- Seals two flat joints at the back of a motor, one gasket in each; IP64, with some oil about.
- Positions from the shaft axis.
- Smaller joint outline: flats at 48.5, slanted faces at 54.0, their normals 16° off the flats' normals, corner faces at 59.9, edges rounded 4. The other outline is 0.5 larger all round.
- Both joints: a spigot up to 89.9 across in a register whose chamfer reaches 91 at the face, and M3.5 screws on a 79 square.
- One joint also has M3 screws at ±42, ±28.5 and a 3 mm dowel at −28.5, −42.
- In each joint one face is hollow inside, out to 52.5 along the diagonals.
- One mating face is as cast.
- 10,000 a year in all.

Two joints with nearly the same outline can share one gasket, if it carries the holes of both. I cut it from oil-proof gasket paper on a steel-rule die; 0.5 thick, it can bed into the as-cast face.

The outline follows the smaller joint, set in by 0.1, so that no paper shows while it lies centred. Its play on the screws lets it shift by nearly 0.3, so up to 0.2 can show at one flat; that spoils the looks, and the shift narrows the seal a little. The bore is 90.6, clear of the spigot. Beyond the register's chamfer that leaves 2.9 of sealing width at the flats, or 2.6 at one of them if the gasket has shifted.

A closed hole for the corner screws would leave only 2 mm of paper outside it, easily torn. I open these holes outward as slots, 3.9 wide; between them and the hollow 1.4 of paper lies on metal, or 1.2 after a shift, the narrowest part of the seal, but right beside the screws. The M3 screws and the dowel get 3.4 holes.

The model, in CadQuery:

```python
"""Gasket."""

import cadquery as cq
from math import cos, radians, sin, sqrt

GASKET_T = 0.5
M3_CLEAR = 3.4
M3_5_CLEAR = 3.9
FACET_ANGLE, FACET_R = 16, 4
CASE_BACK = (48.5, 54, 59.9)
SEAM_D = 90
COVER_SCREW_SQUARE = 79
GASKET_INSET, GASKET_BORE = 0.1, SEAM_D + 0.6
CASE_SCREWS, CASE_DOWEL = [(i * 42, j * 28.5) for i in (1, -1) for j in (1, -1)], (-28.5, -42)  # M3 screws and dowel, in one joint only


def polar(radius, angle):
    return radius * cos(radians(angle)), radius * sin(radians(angle))


def faceted_points(distances, inset=0):
    """The sixteen corners of a joint's outline, before rounding."""
    flat, facet, corner = (d - inset for d in distances)
    c, s = polar(1, FACET_ANGLE)
    crease = (facet - flat * c) / s
    x = (facet - corner * sqrt(2) * s) / (c - s)
    y = corner * sqrt(2) - x
    quarter = [(flat, crease), (x, y), (y, x), (crease, flat)]
    return [p for turn in (lambda a, b: (a, b), lambda a, b: (-b, a), lambda a, b: (-a, -b), lambda a, b: (b, -a)) for p in (turn(*q) for q in quarter)]


gasket = (
    cq.Workplane("XY")
    .polyline(faceted_points(CASE_BACK, GASKET_INSET))
    .close()
    .extrude(GASKET_T)
    .edges("|Z")
    .fillet(FACET_R)
    .pushPoints([(0, 0)])
    .circle(GASKET_BORE / 2)
    .cutBlind(GASKET_T)
    .polarArray(COVER_SCREW_SQUARE / sqrt(2) + 5, 45, 360, 4)
    .slot2D(10 + M3_5_CLEAR, M3_5_CLEAR)  # open to the corner
    .cutBlind(GASKET_T)
    .pushPoints([*CASE_SCREWS, CASE_DOWEL])
    .circle(M3_CLEAR / 2)
    .cutBlind(GASKET_T)
)

result = gasket
```
